Background: the housing turns on the elbow axis (J3) of a robot and carries its rolling forearm (J4). Datum: J3 axis; the forearm's axis runs forward, 195 above it. 1,500 a year.

- J3 reducer: face 60 to the right; spigot Ø94, nine M8 on Ø64, three Ø8 pins on Ø76.
- J3 motor: from the left, face 28 to the right; pilot Ø80, four M6 on Ø100.
- Forearm bearing: Ø165 × 22, 222 to 244 ahead, ten M5 on Ø148; behind it a Ø136 ring gear.
- Rear cover: Ø162, 104 ahead, eight M5 on Ø178.
- J4 drive: slants 40° down to the left, its face 120 from the forearm's axis; shaft 169 ahead, passing 27 above that axis; Ø103 wheel, Ø22 pinion; six M5, two Ø5 dowels.
- Stop pin: Ø24 on radius 88, 20° above forward.
- M8 lifting eye, 13 mm shank.
- Smaller fixings: two M6 for the valve tray, 68 above J3; two M6 for the cable bracket, level with the J3 motor's face; an M4 earth stud; an M8 grease inlet for the J3 reducer; an M8 for the shipping brace; four M8 on top and four M6 on the right for equipment.
- Peak torque: 612 N·m at J3, 130 at J4. Gears run in oil.

Three axes meet here at odd angles, and the shoulder swings the whole of it, so I use A356, sand-cast with a core for the gear chamber.

A drum of Ø196 surrounds the forearm's axis. Its wall is 20 mm round the Ø156 chamber, which gives the rear cover's M5 threads on Ø178 their metal. The bearing seat is 12 mm deep; the rest of the bearing stands out in front. Below the chamber the core forms an oil sump that reaches the slanting pinion.

A flat lug runs down to J3. Reducer and motor sit on opposite sides of one 15 mm web. At peak torque the screw circle carries 612 ÷ 0.032 = 19 kN, so three reamed pin holes back up the nine screws.

The J4 drive gets a milled face on the slant, with two reamed dowel holes to bring its gears back to the same place. The lifting thread is 15 mm deep, for the eye's 13 mm shank. An M8 eye is rated for 140 kg in line with its shank and less from the side, and this one points sideways, so the whole robot, about 150 kg, mustn't hang from it: that lift needs slings.

CAD program (build123d, mm):

```python
"""Elbow housing."""

import math
from collections import namedtuple
from functools import cache
from build123d import *

ELBOW_RISE = 195
DRAFT = 1.5
LEAD_IN, SEAL_LEAD_IN = (0.4, 45), (1.2, 30)  # depth and angle; the second opens wider than an O-ring in its groove
X, Y, Z = Vector(1, 0, 0), Vector(0, 1, 0), Vector(0, 0, 1)
POST_Z = 70
BASE_EARTH = (-72, -30)
STOP_D = 24
STOP_SOCKET = 40
STOP_BOSS = 46
J3_STOP_R = 88
TURRET_PAD_Y = -28
TURRET_EARTH = (-66, 464)
HEAD_Y = -108
ARM_PAD_Y = -126
DUCT_X = -68
ARM_EARTH = (DUCT_X + 20, 292)
LUG_R, LUG_TOP, LUG_OUT, LUG_IN = 69, 70, -65, -31
J3_MOTOR_Y, J3_WEB_Y, J3_SEAT_Y = -28, -45, -60
EYEBOLT_AT, EYEBOLT_Y, SHIPPING_SCREW = (142, 76), -76, (63, 56)
EYEBOLT_DEEP = 15  # for the 13 long shank of a DIN 580 M8 eyebolt
STANDOFFS, STANDOFF_Z = [(2, -47), (50, -47)], 68
BRACKET_SCREWS, ELBOW_EARTH = [(166, 14), (196, 40)], (84, -38)
DRUM_R, DRUM_REAR, DRUM_FRONT, DRUM_PAD = 98, 104, 234, 107
J4_SLANT, J4_PINION_X, J4_FACE = 40, 169, 120
J3_BUFFER_ANGLE = 20
J3_BUFFER_Y = -80
FOREARM_REAR = 244
PITCH = {2.5: 0.45, 3: 0.5, 4: 0.7, 5: 0.8, 6: 1, 8: 1.25, 10: 1.5, 12: 1.75, 16: 2}
CLEAR = {2.5: 2.9, 3: 3.4, 4: 4.5, 5: 5.5, 6: 6.6, 8: 9, 10: 11}
Motor = namedtuple("Motor", "name square flange stator length pilot pcd screw shaft reach key cap plug torque peak grams")
MEDIUM = Motor("1 kW", 90, 10, 95, 127, 80, 100, 6, 14, 28, 5, 76, 19, 3.2, 9.5, (2400, 900, 700))
Reducer = namedtuple("Reducer", "flange thick body long output face case_pcd case_screw out_pcd out_count out_screw dowel_pcd hub seat ratio motor")
J3_REDUCER = Reducer(133, 12, 113, 38, 94, J3_SEAT_Y - HEAD_Y, 123, 5, 64, 9, 8, 76, 26, 73, 323 / 3, MEDIUM)  # RV-25N size
Spur = namedtuple("Spur", "module pinion wheel")
J4_SPUR = Spur(1, 19, 101)
Hypoid = namedtuple("Hypoid", "starts teeth offset hand tip inner outer thread")
J4_HYPOID = Hypoid(4, 48, 27, -1, 11, 56, 68, (43, 69))
J4_BEARING = (80, 165, 22)
J4_CHAMBER = 162
FOREARM_POST_Y = 32
FOREARM_EARTH = (610, 0)


def tan(degrees):
    return math.tan(math.radians(degrees))


def polar(r, degrees, centre=(0, 0)):
    return centre[0] + r * math.cos(math.radians(degrees)), centre[1] + r * math.sin(math.radians(degrees))


def circle_of(count, d, first=0, centre=(0, 0)):
    return [polar(d / 2, first + 360 * k / count, centre) for k in range(count)]


def level(z, x=0, y=0, way=1):
    """A level plane that looks up (or down, with y reversed)."""
    return Plane((x, y, z), X, Z * way)


def side(y, x=0, z=0, way=-1):
    """A plane with x and z as its axes that looks to -y (or to +y, with z reversed)."""
    return Plane((x, y, z), X, Y * way)


def across(x, y=0, z=0, way=1):
    """A plane with y and z as its axes that looks to +x (or to -x, with z reversed)."""
    return Plane((x, y, z), Y, X * way)


def flipped(points):
    """The same places, seen from the other side of their plane."""
    return [(p[0], -p[1], *p[2:]) for p in points]


def outline(points):
    """A face through corners (x, y) or (x, y, radius)."""
    edges, ends = [], []
    if sum(p[0] * q[1] - q[0] * p[1] for p, q in zip(points, [*points[1:], points[0]])) < 0:
        points = points[::-1]
    for k, p in enumerate(points):
        here = Vector(p[:2])
        a, b = ((Vector(points[j % len(points)][:2]) - here).normalized() for j in (k - 1, k + 1))
        r, half = p[2] if len(p) > 2 else 0, math.radians(a.get_angle(b)) / 2
        ends.append((here + a * (r / math.tan(half)), here + b * (r / math.tan(half))))
        if r:
            edges.append(Edge.make_three_point_arc(ends[-1][0], here + (a + b).normalized() * (r / math.sin(half) - r), ends[-1][1]))
    edges += [Edge.make_line(p[1], q[0]) for p, q in zip(ends, ends[1:] + ends[:1]) if (p[1] - q[0]).length > 1e-6]
    return Face(Wire(edges))


def oblong(x0, x1, y0, y1, r=0):
    return [(x0, y0, r), (x1, y0, r), (x1, y1, r), (x0, y1, r)]


def prism(points, high, plane=Plane.XY, draft=0, edge=0):
    """An outline drawn out along the plane's normal, with draft and a rounded far edge."""
    face = outline(points)
    solid = Solid.extrude_taper(face, Z * high, draft) if draft else Solid.extrude(face, Z * high)
    if edge:
        solid = solid.fillet(edge, solid.edges().group_by(Axis.Z)[-1])
    return solid.moved(plane.location)


def turned(profile, plane=Plane.XY):
    """A profile of (radius, z) corners, revolved about the plane's normal."""
    return Solid.revolve(outline(profile).moved(Plane.XZ.location), 360, Axis.Z).moved(plane.location)


def rod(d, z0, z1, plane=Plane.XY, at=(0, 0)):
    return Solid.make_cylinder(d / 2, z1 - z0, Plane((*at, z0))).moved(plane.location)


def boss(d, deep, plane, at=(0, 0), draft=3):
    """A cast boss whose top, d across, lies in the plane."""
    return Solid.make_cone(d / 2 + deep * tan(draft), d / 2, deep, Plane((*at, -deep))).moved(plane.location)


Bore = namedtuple("Bore", "name plane d deep cored fit", defaults=(0, LEAD_IN))  # fit: the lead-in of a seat, or False
Spigot = namedtuple("Spigot", "name plane d deep rough")
Pocket = namedtuple("Pocket", "name plane points deep")
Holes = namedtuple("Holes", "name plane points d deep kind through", defaults=("drill", False))  # kind: drill, seat, ream or tap


def shifted(plane, at):
    return Plane(plane.from_local_coords((*at, 0)), plane.x_dir, plane.z_dir)


def tapped(name, plane, points, d, deep, through=False):
    return Holes(name, plane, points, d, deep, "tap", through)


def drilled(name, plane, points, d, deep):
    return Holes(name, plane, points, d, deep, "drill", True)


def cutters(f):
    if isinstance(f, Bore):
        if not f.fit:
            return [rod(f.d, -f.deep, 0, f.plane)]
        r, (c, angle) = f.d / 2, f.fit
        return [turned([(0, -f.deep), (r, -f.deep), (r, -c), (r + c * tan(angle), 0), (0, 0)], f.plane)]
    if isinstance(f, Spigot):
        r, c = f.d / 2, LEAD_IN[0]
        return [turned([(r, -f.deep), (f.rough / 2, -f.deep), (f.rough / 2, 0), (r - c, 0), (r, -c)], f.plane)]
    if isinstance(f, Pocket):
        return [prism(f.points, f.deep, f.plane.offset(-f.deep))]
    profile = [(0, 0), (0, -f.deep), (f.d / 2, -f.deep), (f.d / 2, 0)]
    if f.kind == "tap" and not f.through:
        r, z = (f.d - PITCH[f.d]) / 2, -f.deep - 3 * PITCH[f.d]
        profile[1:2] = [(0, z), (r, z), (r, -f.deep)]
    return [turned(profile, shifted(f.plane, at)) for at in f.points]


def machine(features):
    add(Compound([solid for f in features for solid in cutters(f)]), mode=Mode.SUBTRACT)


J3_BUFFER = polar(J3_STOP_R, J3_BUFFER_ANGLE)
J4_OUT = Vector(0, *polar(1, -J4_SLANT))
J4_UP = Vector(0, *polar(1, 90 - J4_SLANT))


def j4_drive_plane(out):
    """Square to the J4 pinion, so far out along it from the forearm's axis; its y points down the slant."""
    return Plane(Vector(J4_PINION_X, 0, ELBOW_RISE) + J4_UP * J4_HYPOID.offset + J4_OUT * out, X, J4_OUT)


def j4_case_outline(more=0):
    return [(-61 - more, -65 - more, 50), (62 + more, -65 - more, 50), (62 + more, 50 + more, 24), (18 + more, 97 + more, 14), (-61 - more, 97 + more, 14)]


@cache
def elbow_skin(stock=0):
    rear, front = DRUM_REAR - stock, DRUM_FRONT + stock
    with BuildPart() as part:
        add(turned([(0, rear), (DRUM_R, rear), (DRUM_R, 200, 60), (89, DRUM_FRONT - 2), (89, front), (0, front)], across(0, 0, ELBOW_RISE)))
        loft([outline(oblong(DRUM_REAR + 1, x, -half, half, 6)).moved(level(ELBOW_RISE + z).location) for z, x, half in ((76, 222, 50), (DRUM_PAD, 168, 32))])
        lug = [(-LUG_R, LUG_TOP, LUG_R - 1), (-LUG_R, -LUG_R, LUG_R - 1), (72, -LUG_R, 40), (212, 26, 60), (228, 150, 6), (111, 150, 6), (111, LUG_TOP, 8)]
        add(prism(lug, LUG_IN - LUG_OUT, side(LUG_IN), draft=DRAFT, edge=4))
        add(prism([(106, 160, 10), (106, 52, 22), (190, 52, 40), (226, 110, 30), (226, 160, 10)], 39, side(LUG_IN - 2), draft=DRAFT, edge=7))
        add(prism(flipped([(106, 150), (106, 62, 10), (190, 62, 14), (226, 110, 14), (226, 150)]), 80, side(LUG_IN - 3, way=1), draft=DRAFT))
        add(prism(j4_case_outline(3), 100 + stock, j4_drive_plane(J4_FACE - 100), draft=DRAFT))
        add(prism(oblong(-90, 90, -90, 130), 60, j4_drive_plane(J4_FACE + stock)), mode=Mode.SUBTRACT)
        pads = side(J3_MOTOR_Y + stock, way=1)
        add([boss(122, 5 + stock, pads), *(boss(16, 5 + stock, pads, at) for at in flipped(BRACKET_SCREWS))])
        add([boss(STOP_BOSS, LUG_OUT - J3_BUFFER_Y + 4 + stock, side(J3_BUFFER_Y - stock), J3_BUFFER), boss(22, 8, side(EYEBOLT_Y), EYEBOLT_AT, 15)])
    return part.part


def grease_port(plane, deep):
    """Each reducer has its inlet on the motor's side and its outlet on the other, so that fresh grease passes through it."""
    return [tapped("grease port", plane, [(0, 0)], 8, 11), drilled("grease way", plane, [(0, 0)], 6, deep)]


EARTHS = {"base": level(POST_Z, *BASE_EARTH, -1), "turret": side(TURRET_PAD_Y, *TURRET_EARTH, 1), "lower arm": side(ARM_PAD_Y, *ARM_EARTH, 1),
          "elbow": level(STANDOFF_Z, *ELBOW_EARTH), "forearm": side(FOREARM_POST_Y, *FOREARM_EARTH)}


def earth_tap(link):
    """Each link is bonded by a stud on a bare, machined seat."""
    return tapped("earth stud", EARTHS[link], [(0, 0)], 4, 8)


def motor_screws(motor, centre=(0, 0)):
    return circle_of(4, motor.pcd, 45, centre)


def output_screws(reducer):
    return circle_of(reducer.out_count, reducer.out_pcd)


def output_dowels(reducer):
    return circle_of(3, reducer.dowel_pcd, 60)


def output_joint(g, plane, web):
    """The holes in the web that a reducer's output is screwed and dowelled to."""
    return [drilled("output screws", plane, output_screws(g), CLEAR[g.out_screw], web), Holes("output dowels", plane, output_dowels(g), g.out_screw, 10, "ream")]


J4_MOTOR_AT = (-20, math.sqrt((J4_SPUR.module * (J4_SPUR.pinion + J4_SPUR.wheel) / 2) ** 2 - 20 ** 2))
J4_CASE_SCREWS, J4_CASE_DOWELS = [(-42, -45), (43, -45), (53, 36), (-54, 29), (20, 80), (-53, 89)], [(38, 58), (-54, 58)]
J4_OUTER_SCREWS = circle_of(10, 148, 18)
J4_COVER_SCREWS = circle_of(8, 178, 22.5)


def elbow_room():
    """The ring gear's chamber, and the oil sump below it and round the pinion."""
    r = J4_CHAMBER / 2 - 3
    with BuildPart() as room:
        add(turned([(0, DRUM_REAR - 30), (r, DRUM_REAR - 30), (r, 199, 6), (66, 201), (66, DRUM_FRONT + 30), (0, DRUM_FRONT + 30)], across(0, 0, ELBOW_RISE)))
        add(prism([(-58, 170), (-58, 72, 26), (19, 72, 14), (115, 186, 12), (82, 214, 8), (40, 214)], 66, across(128), draft=1, edge=5))
    return room.part


def lug_pocket():
    return prism([(70, -56, 7), (148, -2, 12), (152, 44, 8), (112, 48, 8), (108, 2, 22), (70, 2, 7)], 24, side(LUG_IN + 1), draft=3, edge=4)


ELBOW_CUTS = [
    Bore("J3 output seat", side(LUG_OUT), J3_REDUCER.output, J3_SEAT_Y - LUG_OUT, 0, SEAL_LEAD_IN),
    *output_joint(J3_REDUCER, side(J3_SEAT_Y), J3_WEB_Y - J3_SEAT_Y),
    Holes("J3 stop pin", side(J3_BUFFER_Y), [J3_BUFFER], STOP_D, STOP_SOCKET + 1, "ream"),
    tapped("eyebolt", side(EYEBOLT_Y), [EYEBOLT_AT], 8, EYEBOLT_DEEP),
    tapped("shipping brace", side(LUG_OUT), [SHIPPING_SCREW], 8, 10),
    Bore("motor pilot", side(J3_MOTOR_Y, way=1), MEDIUM.pilot, J3_MOTOR_Y - J3_WEB_Y, 0, SEAL_LEAD_IN),
    Bore("way for the input gear", side(J3_WEB_Y, way=1), 36, J3_WEB_Y - J3_SEAT_Y + 1, 0, False),
    tapped("motor screws", side(J3_MOTOR_Y, way=1), motor_screws(MEDIUM) + flipped(BRACKET_SCREWS), 6, 13),
    Bore("J4 bearing seat", across(DRUM_FRONT, 0, ELBOW_RISE), J4_BEARING[1], DRUM_FRONT - FOREARM_REAR + J4_BEARING[2], 132),
    Bore("way for the ring gear", across(FOREARM_REAR - J4_BEARING[2], 0, ELBOW_RISE), 2 * J4_HYPOID.outer + 2, 24, 132, False),
    tapped("J4 bearing screws", across(FOREARM_REAR - J4_BEARING[2], 0, ELBOW_RISE), J4_OUTER_SCREWS, 5, 15.5),
    Bore("rear cover seat", across(DRUM_REAR, 0, ELBOW_RISE, -1), J4_CHAMBER, 9, J4_CHAMBER - 6, SEAL_LEAD_IN),
    tapped("rear cover screws", across(DRUM_REAR, 0, ELBOW_RISE, -1), J4_COVER_SCREWS, 5, 12.5),
    Bore("room for the spur wheel", j4_drive_plane(J4_FACE), 108, 18, 0, False),
    Holes("room for the motor pinion", j4_drive_plane(J4_FACE), [J4_MOTOR_AT], 28, 17, "seat"),
    Holes("way for the hypoid pinion", j4_drive_plane(J4_FACE - 18), [(0, 0)], 28, 42, "seat"),
    tapped("drive housing screws", j4_drive_plane(J4_FACE), J4_CASE_SCREWS, 5, 13.5),
    Holes("drive housing dowels", j4_drive_plane(J4_FACE), J4_CASE_DOWELS, 5, 10, "ream"),
    Holes("standoff and earth seats", level(LUG_TOP + 1), [*STANDOFFS, ELBOW_EARTH], 16, LUG_TOP + 1 - STANDOFF_Z, "seat"),
    tapped("standoff screws", level(STANDOFF_Z), STANDOFFS, 6, 12),
    earth_tap("elbow"),
    tapped("equipment holes", level(ELBOW_RISE + DRUM_PAD), [(x, y) for x in (118, 154) for y in (-20, 20)], 8, 12),
    tapped("equipment holes", side(-DRUM_R, 125, ELBOW_RISE), [(0, z) for z in (-30, -10, 10, 30)], 6, 13),
]
LUG_HOLES, J3_GREASE = [(82, -30), (138, 8), (138, 32)], across(-LUG_R, -40, 0, -1)
ELBOW_HOLES = [drilled("drain and tooling holes", side(LUG_OUT), LUG_HOLES, 6.6, 12), *grease_port(J3_GREASE, 31)]

with BuildPart() as part:
    add(elbow_skin())
    add([elbow_room(), lug_pocket()], mode=Mode.SUBTRACT)
    machine(ELBOW_CUTS + ELBOW_HOLES)

result = part.part
```
